- Fits under a sliding clamp post, below the deck of a syringe pump; carries the spring that pulls the post down.
- Datum: the deck's underside, on the post's axis.
- Post: 6 mm, through a 6.5 mm hole in the deck. Its lower end is 28 mm down when the clamp is closed, and has an M3 thread 7.5 mm deep.
- Lift: 28 mm, and it must end in a firm stop.
- Spring: 10 mm outside, 8 mm inside, 18 mm when solid, 63 mm free; it pushes up on the deck, with about 30 N at full lift, and must never go solid.
- Nearest neighbour sideways: a bracket 8.5 mm from the axis.
- Fitted from below by hand tool.
- 1,600 a year.

This one turned piece guides the spring, carries it and stops the lift.

The tube is 7.6 mm outside, so it fits inside the spring with 0.4 mm to spare but can't enter the 6.5 mm deck hole. Its top meets the deck when the post's end does, after exactly 28 mm.

It is 23 mm long above the flange, so the spring is never shorter than 23 mm and stays 5 mm from solid. With the clamp closed, the spring is 51 mm long and still compressed by 12 mm.

The flange is 10 mm across, as wide as the spring, and 1.5 mm thick. An M3 x 30 screw passes the 3.4 mm bore and holds 5.5 mm of thread in the post.

I turn it from 303 bar and tumble it, so that no burr catches the spring.

The model, in build123d:

```python
"""Spring sleeve. Screwed under the post: its flange carries the spring, and its top meets the deck at full lift.

z = 0 is its top, at the post's end: 28 mm below the deck's underside with the clamp closed, level with it at full lift.
"""

from build123d import *

CLEAR = {3: 3.4, 4: 4.5}
SLEEVE_D, SLEEVE_L, SLEEVE_FLANGE_T = 7.6, 23, 1.5
CLAMP_SPRING_D = 10


def turned(profile):
    """A piece revolved about z from (radius, z) corners."""
    with BuildPart() as part:
        with BuildSketch(Plane.XZ):
            Polygon(*profile, align=None)
        revolve(axis=Axis.Z)
    return part.part


bore, r, flange, foot = CLEAR[3] / 2, SLEEVE_D / 2, CLAMP_SPRING_D / 2, -SLEEVE_L - SLEEVE_FLANGE_T

result = turned([(bore, foot), (flange, foot), (flange, -SLEEVE_L), (r, -SLEEVE_L), (r, -0.2), (r - 0.2, 0), (bore, 0)])
```
